- Rocking beam under a delivery robot: a link pulls up its front end, a castor carries its rear end.
- Datum: the pivot pin's axis, y = 0, z = 0; y runs rearward. The floor is at z = -57.
- Pivot: 10 mm pin in plastic flanged bushes (12 mm outside, flange 1 mm), between fork legs 77 mm apart inside.
- Link pin: M6 thread, at y = -72.4, z = -8.4. The link's middle plane is 43 mm outboard of the castor's.
- Castor: top of its plate at z = 13, swivel axis at y = 134, four M6 screws on a 48 mm square. Its 50 mm wheel trails by 23 mm and turns all round, its top at z = -7.
- Rubber buffers, 25 mm across, end at z = 23, above y = -99 and y = 120. The chassis plate is at z = 43.
- Load: about 100 N at the castor, 220 N at the link; double on thresholds.
- 3,000 a year, two per robot.

The beam needs depth at its pins and almost none where the castor swings round. A channel with its flanges down gives both. I cut it from 3 mm steel and bend it 74 mm wide, which leaves 0.5 mm beside each bush flange in the fork. The flanges are 34 mm deep round the pins and 17 mm at the castor, where their edge clears the wheel's top by 6 mm.

In bending, the weakest place is where the flanges have become shallow, beside the end of the 150 x 36 mm opening in the top. There 100 N on an 83 mm lever makes 8.3 N m. The two angles beside the opening have about 420 mm³, so the stress would be 20 MPa if they shared it equally. But the link pulls on the outer flange alone, and the opening lets little of that pass to the other side. At the pivot the outer side bears up to 220 N x 72.4 mm = 15.9 N m. Even if its one angle of 210 mm³ bore all of that at the weakest place, the stress would be 76 MPa, or 152 on a threshold. The steel, S235, yields at 235.

The top is left whole under both buffers. The castor's holes are 8.7 mm for clinch nuts, as nobody can hold a nut up there. They begin only 2.7 mm from the bends, which would pull them oval, so I cut them at 7 mm, and after bending drill them to 8.5 and ream them to size. Both 12 mm bush bores are reamed in line after bending, since bending would spoil their alignment.

The model, in FreeCAD:

```python
"""Castor beam. Here z = 0 is the floor, and the pivot pin's axis lies at y = 40, z = 57."""

import math
import FreeCAD as App
import Part
from FreeCAD import Vector

SHEET_T = 3
BOTTOM_Z = 100
WHEEL_D = 173
AXLE_Z = WHEEL_D / 2
SHAFT_FLATS = 14
CARRIER = (40, 135, 30)
CARRIER_SLOPE = 30
CARRIER_REACH, LINK_EYE = 95, (66, 6)  # the drive wheel's carrier, a sloping bar from which the link hangs; from its own pivot, not the beam's: the motor shaft along the bar, the link's upper pin along and across it
CAP_GAP = 0.5
LINK_L = 36
BEAM_W, BEAM_ENDS, BEAM_FLANGE = 74, (-69, 208), (34, 17)  # its flanges are deep at the pins, and shallow where the castor swivels
BEAM_Y, BEAM_Z, BEAM_PIN = 40, 57, (10, 80)  # with the pin here the drive wheel bears 1.35 times what the castor does
BUSH_WALL = 1
REAR_CASTOR = (50, 20, 70, 23)
REAR_CASTOR_Y = 174
CASTOR_HOLES = 48
CLINCH_SHANK = (8.7, 0.9)
SIDES = (-1, 1)
X, Y, Z = Vector(1, 0, 0), Vector(0, 1, 0), Vector(0, 0, 1)


def four(x, y, y0=0):
    return [(i * x, y0 + j * y) for i in SIDES for j in SIDES]


def outline(origin, x_dir, y_dir, corners):
    """A polygon; a third number rounds that corner."""
    points = [origin + x_dir * c[0] + y_dir * c[1] for c in corners]
    bends = []
    for i, (p, corner) in enumerate(zip(points, corners)):
        if len(corner) < 3:
            bends.append((p, p, p))
            continue
        radius = corner[2]
        a = (points[i - 1] - p).normalize()
        b = (points[(i + 1) % len(points)] - p).normalize()
        half = a.getAngle(b) / 2
        reach = radius / math.tan(half)
        middle = p + (a + b).normalize() * (radius / math.sin(half) - radius)
        bends.append((p + a * reach, middle, p + b * reach))
    edges = []
    for i, (start, middle, end) in enumerate(bends):
        edges.append(Part.LineSegment(bends[i - 1][2], start).toShape())
        if len(corners[i]) == 3:
            edges.append(Part.Arc(start, middle, end).toShape())
    return Part.Face(Part.Wire(edges))


def holes(places, diameter, depth=40, way=Z):
    """Cylinders to cut, with their middles at the places."""
    return [Part.makeCylinder(diameter / 2, depth, p - way * (depth / 2), way) for p in places]


SHAFT_W = SHAFT_FLATS / 2 - CARRIER[2] / 2 - CAP_GAP  # the motor shaft lies so far under the carrier's middle
SLOPE = App.Rotation(X, CARRIER_SLOPE)
PIVOT = Vector(0, 0, AXLE_Z) - SLOPE.multVec(Vector(0, CARRIER_REACH, SHAFT_W))
LINK_TOP = PIVOT + SLOPE.multVec(Vector(0, *LINK_EYE))
LINK_FOOT = LINK_TOP - Vector(0, 0, LINK_L)
BEAM_TOP = REAR_CASTOR[2] + SHEET_T
CASTOR_SCREWS = four(CASTOR_HOLES / 2, CASTOR_HOLES / 2)


def bush_bore(pin):
    """Reamed H7 for a bush on that pin."""
    return pin + 2 * BUSH_WALL


def channel(y, half, top, low):
    """A section with its flanges down, by its outside."""
    inner = half - SHEET_T
    return outline(Vector(0, y, 0), X, Z, [
        (half, low), (half, top, 2 * SHEET_T), (-half, top, 2 * SHEET_T), (-half, low),
        (-inner, low), (-inner, top - SHEET_T, SHEET_T), (inner, top - SHEET_T, SHEET_T), (inner, low),
    ])


def slot(length, width, y, z):
    """A slot along y, by its overall length."""
    r, end = width / 2, length / 2 - width / 2
    a, b = Vector(r, y - end, z), Vector(r, y + end, z)
    c, d = Vector(-r, y + end, z), Vector(-r, y - end, z)
    return Part.Face(Part.Wire([
        Part.LineSegment(a, b).toShape(),
        Part.Arc(b, Vector(0, y + length / 2, z), c).toShape(),
        Part.LineSegment(c, d).toShape(),
        Part.Arc(d, Vector(0, y - length / 2, z), a).toShape(),
    ]))


(front, rear), (deep, shallow) = BEAM_ENDS, (BEAM_TOP - depth for depth in BEAM_FLANGE)
side = [(front, BOTTOM_Z), (front, shallow, 5), (LINK_FOOT.y - 10, deep, 10), (BEAM_Y + 14, deep, 20), (REAR_CASTOR_Y - 60, shallow, 20), (rear, shallow, 5), (rear, BOTTOM_Z)]
beam = channel(-250, BEAM_W / 2, BEAM_TOP, 0).extrude(Vector(0, 500, 0))
beam = beam.common(outline(Vector(-BEAM_W, 0, 0), Y, Z, side).extrude(Vector(2 * BEAM_W, 0, 0)))
cuts = [slot(150, 36, BEAM_Y, BEAM_TOP).extrude(Vector(0, 0, -SHEET_T))]
cuts += holes([Vector(x, REAR_CASTOR_Y + y, BEAM_TOP) for x, y in CASTOR_SCREWS], CLINCH_SHANK[0], 10)
cuts += holes([Vector(0, BEAM_Y, BEAM_Z)], bush_bore(BEAM_PIN[0]), 2 * BEAM_W, X)
cuts += holes([LINK_FOOT], 6.1, 2 * BEAM_W, X)
for tool in cuts:
    beam = beam.cut(tool)

result = beam.removeSplitter()
Part.show(result)
```
